- What it closes: the rear of a drone's camera head, 20 × 15 mm with 3 mm corners.
- What it holds: a camera module 8.4 mm square, which is pushed forward into a seat.
- Datum: the head's rear rim, on its middle; x across, y up, depth forward into the head.
- The module's rear face lies at depth 5.7 mm.
- Two 1.7 mm screws from behind, at (7.2, 4.7) and (−7.2, −4.7), into bosses that end at the rim.
- A flat lead, 6.6 × 0.15 mm, leaves the module downward and passes out to the rear. It is already fixed to the module, flexes as the head tilts through 90°, and must not be threaded through a closed hole.
- 100,000 a year, for dry use.

A flat plate would close the head but leave the module loose 5.7 mm in front of it. Two ribs on the plate, 6 mm long and 1 mm thick, reach 0.2 mm further than that, to depth 5.9 mm, and press the module into its seat when the screws are driven. Two posts reach 1.8 mm further in, 0.1 mm from the module's sides, and keep it square.

Ribs that end level with the module's rear face only touch it and don't press it: an error of 0.05 mm on each of head, module and ribs can leave it 0.15 mm loose. With the extra 0.2 mm, the same errors leave a squeeze of 0.05 to 0.35 mm; the plate bows a little between its screws and keeps the module pressed.

The lead needs an open way out, so the lower edge has a notch 7.2 mm wide and 2.2 mm deep. The plate can then be put on after the lead has been laid in place.

The plate is 1.1 mm thick, in ABS, with its outer edge rounded 0.6 mm. Everything on it stands square to the plate, so a simple two-part injection mould is enough.

CAD program (FreeCAD, mm):

```python
"""Camera back. z points forward into the head, whose rear rim lies at z = -5."""

import math
import FreeCAD as App
import Part
from FreeCAD import Vector

WALL = 1.1
DRAFT = 0.7
SCREW_HOLE_D = 2.0
HEAD_W = 20
HEAD_H = 15
HEAD_BACK = -5
HEAD_SCREWS = [(7.2, 4.7), (-7.2, -4.7)]
MODULE_Z = 0.7
FLEX_W = 6.6


def tan(degrees):
    return math.tan(math.radians(degrees))


def sides(shape):
    return [shape, shape.mirror(Vector(0, 0, 0), Vector(1, 0, 0))]


def rectangle(x0, x1, y0, y1, z):
    return Part.makePolygon([Vector(x0, y0, z), Vector(x1, y0, z), Vector(x1, y1, z), Vector(x0, y1, z), Vector(x0, y0, z)])


def prism(x0, x1, y0, y1, root, tip, draft=DRAFT):
    """A rectangular rib that has its size at the tip and grows toward the root."""
    grow = abs(tip - root) * tan(draft)
    return Part.makeLoft([rectangle(x0 - grow, x1 + grow, y0 - grow, y1 + grow, root), rectangle(x0, x1, y0, y1, tip)], True, True)


def rounded_box(x0, x1, y0, y1, z0, z1, r):
    """A box with its upright edges rounded."""
    box = Part.makeBox(x1 - x0, y1 - y0, z1 - z0, Vector(x0, y0, z0))
    return box.makeFillet(r, [e for e in box.Edges if abs(e.tangentAt(e.FirstParameter).z) > 0.9])


back = rounded_box(-HEAD_W / 2, HEAD_W / 2, -HEAD_H / 2, HEAD_H / 2, HEAD_BACK - WALL, HEAD_BACK, 3)
back = back.makeFillet(0.6, [e for e in back.Edges if abs(e.CenterOfMass.z - (HEAD_BACK - WALL)) < 1e-4])

ribs = [prism(-3, 3, y - 0.5, y + 0.5, HEAD_BACK - 0.2, MODULE_Z + 0.2) for y in (3, -3)]  # 0.2 mm too long, so that they press the module into its seat
ribs += sides(prism(4.3, 5.3, 0.6, 2.6, HEAD_BACK - 0.2, MODULE_Z + 2))  # keep it square
back = back.multiFuse(ribs)

for x, y in HEAD_SCREWS:
    back = back.cut(Part.makeCylinder(SCREW_HOLE_D / 2, 3, Vector(x, y, HEAD_BACK - 2)))
back = back.cut(rounded_box(-FLEX_W / 2 - 0.3, FLEX_W / 2 + 0.3, -HEAD_H, 2.2 - HEAD_H / 2, HEAD_BACK - 2, HEAD_BACK + 0.1, 0.5))  # open to the edge, for the flat lead

result = back
Part.show(result)
```
